On a drone with plug-in arms, this is the half of the joint that stays on the body, 200 a year. All distances run inward from its outer face, where the arm's flange seats. A carbon tube, an octagon 28 x 32 mm with 6 mm cut corners, comes from the body and ends 21 mm in; M4 screws enter it from above and below at 27 mm. The body's rubber grommet begins at 42 mm. The arm brings a spigot of 26.96 mm, 18.5 mm long, whose O-ring lies 4.5 mm in, stands out to 27.6 mm and must seal in this part, and a hand-turned union nut, M45 x 1 with 10 mm of thread. Inside sits a contact insert, 20.4 mm across and 8 mm long, with an 18 mm tail 3 mm long for its wires; both have a flat 1.3 mm deep, on the same side as the pins. Two 3 mm pins, 18 mm long, must stand 11 mm proud on a 16.3 mm radius, 64° above and below the horizontal on one side, so that only the right arm fits. The arm lifts 93 N at 303 mm beyond the face.

The joint carries 93 N x 303 mm = 28 N m at its face, through a close spigot and thin walls, so I use 7075-T6. The bore and thread must share one axis, so the part is turned first; the octagon and cross holes follow.

The spigot's bore is 27 mm, 0.04 mm over the spigot, and 19 mm deep, so the flange seats before the spigot bottoms. Its mouth opens to 27.8 mm to lead the O-ring in. A 2 mm web separates it from the tube's 21 mm seat. The insert stands on that web, and a flat in its 18 mm opening clocks the insert's tail.

Outside, the sleeve is 31 x 35 mm. That leaves 1.4 mm round the tube, where bending stress reaches about 25 MPa at the screw holes. The last 10 mm swell to 45 mm for the thread, which also makes room for the two pins. Their holes are 0.02 mm under size for a press fit.

The model, in CadQuery:

```python
"""Coupling socket A. z = 0 is the end toward the body, z = 42 the outer face; y is up, and the pins and the flat lie toward +x."""

import math
import cadquery as cq

M4_CLEAR = 4.5
GLUE_GAP = 0.1
LEAD_IN = 0.5
TUBE = (28, 32, 6, 4)
SEAT = (TUBE[0] + 2 * GLUE_GAP, TUBE[1] + 2 * GLUE_GAP, 6.05, TUBE[3] + GLUE_GAP)
SLEEVE = (31, 35, 6.9, 2)
SOCKET_SLEEVE, SOCKET_L, SOCKET_DEPTH, SOCKET_BOLT = 32, 42, 21, 15
THREAD_D = 45
SPIGOT_D = 27
SPIGOT_L = 18.5
SPIGOT_ROOM = SPIGOT_L + LEAD_IN
INSERT_FLAT = 1.3
INSERT_R = 4
WIRE_BORE = 18
KEY_D = 3
KEY_R = 16.3
KEY_DEPTH = 7
KEY_ANGLES = {"A": (64, -64), "B": (64, 116)}  # by the arm's hand, A with the upper rotor anticlockwise: neither fits the other, or upside down
KEY_BORE = KEY_D - 0.02


def turned(profile):
    """A round piece from the (radius, z) corners of its half section."""
    return cq.Workplane("XZ").polyline(profile).close().revolve(360, (0, 0, 0), (0, 1, 0))


def octagon(size, length):
    width, height, cut, radius = size
    return (
        cq.Workplane("XY")
        .rect(width, height)
        .extrude(length)
        .edges("|Z")
        .chamfer(cut)
        .edges("|Z")
        .fillet(radius)
    )


def dee(diameter, length):
    """A round bar with a flat toward +x: the shape of a contact insert or its seat."""
    radius = diameter / 2
    flat = radius - INSERT_FLAT
    half = math.sqrt(radius**2 - flat**2)
    return (
        cq.Workplane("XY")
        .moveTo(flat, -half)
        .lineTo(flat, half)
        .threePointArc((-radius, 0), (flat, -half))
        .close()
        .extrude(length)
        .edges("|Z")
        .fillet(INSERT_R)
    )


def key_spots(hand):
    return [(KEY_R * math.cos(math.radians(angle)), KEY_R * math.sin(math.radians(angle))) for angle in KEY_ANGLES[hand]]


hand = "A"

nose, bore, floor = THREAD_D / 2, SPIGOT_D / 2, SOCKET_L - SPIGOT_ROOM

socket = octagon(SLEEVE, SOCKET_SLEEVE)
socket = socket.union(turned([(0, SOCKET_SLEEVE), (nose, SOCKET_SLEEVE), (nose, SOCKET_L - 0.8), (nose - 0.8, SOCKET_L), (0, SOCKET_L)]))
socket = socket.cut(octagon(SEAT, SOCKET_DEPTH))
socket = socket.newObject(socket.faces("<Z").val().innerWires()[0].Edges()).chamfer(LEAD_IN)
socket = socket.cut(turned([(0, floor), (bore, floor), (bore, SOCKET_L - 1), (bore + 0.4, SOCKET_L), (0, SOCKET_L)]))
socket = socket.cut(dee(WIRE_BORE, floor))

keys = (
    cq.Workplane("XY", origin=(0, 0, SOCKET_L))
    .pushPoints(key_spots(hand))
    .circle(KEY_BORE / 2)
    .extrude(-(KEY_DEPTH + 1))
)
bolt = cq.Workplane("XZ", origin=(0, 0, SOCKET_BOLT)).circle(M4_CLEAR / 2).extrude(SLEEVE[1], both=True)

result = socket.cut(keys).cut(bolt)
```
